A transformer's tank is filled with oil and closed for years by a bolted steel cover. This part seals the joint.

- The tank's mouth measures 478 x 968 mm inside, with a flat steel rim round it.
- Steel stop bars on the rim hold the cover 6 mm above it. Their inner faces form a rectangle of 529 x 1,019 mm, centred on the mouth. The M10 cover bolts pass through these bars.
- The seal should be squeezed by about 25% and must not be jammed between the bars when it spreads.
- Mineral oil inside, up to 100 °C; pressure from -29 to +35 kPa.
- Air from -25 °C, rain. The oil needs to stay dry and needs no topping up for five years.
- The cover may be lifted for repair, and the seal renewed.
- 600 a year.

Five years without a visit rules out joints in the seal, so it is one closed frame, cut from a single sheet. Nitrile rubber stands up to mineral oil.

The stop bars leave 6 mm, and 6/0.75 gives a free thickness of 8 mm. This thickness also forgives a rim that welding has pulled: a gap 0.4 mm too wide or too narrow still squeezes the rubber by 20 to 30%.

The band is 12 mm wide. Rubber keeps its volume, so it spreads to 12 × 8/6 = 16 mm on average, 2 mm a side. An outline of 524 x 1,014 mm leaves 2.5 mm to the stop bars, which also back the seal against pressure from inside. The inner edge, 500 x 990 mm, stays 11 mm back from the mouth. All bolts lie outside the seal, so their holes need none.

The corners are rounded to 4 mm inside and 16 mm outside, which keeps the band's width constant. A water jet cuts the frame without a die over a metre long; a laser would char rubber this thick and give off poisonous fumes.

CAD program (OpenSCAD, mm):

```openscad
// Cover gasket.

$fn = 96;

tank_w = 490;  // outside the collar, the wall round the mouth
tank_l = 980;
collar_t = 6;
gasket_w = 12;
gasket_t = 8;
gasket_inset = 11;
mouth_w = tank_w - 2 * collar_t;
mouth_l = tank_l - 2 * collar_t;

width = mouth_w + 2 * gasket_inset;
length = mouth_l + 2 * gasket_inset;

module rectangle_rounded(w, l, r) {
    offset(r = r)
        square([w - 2 * r, l - 2 * r], center = true);
}

linear_extrude(height = gasket_t)
    difference() {
        rectangle_rounded(width + 2 * gasket_w, length + 2 * gasket_w, gasket_w + 4);
        rectangle_rounded(width, length, 4);
    }
```
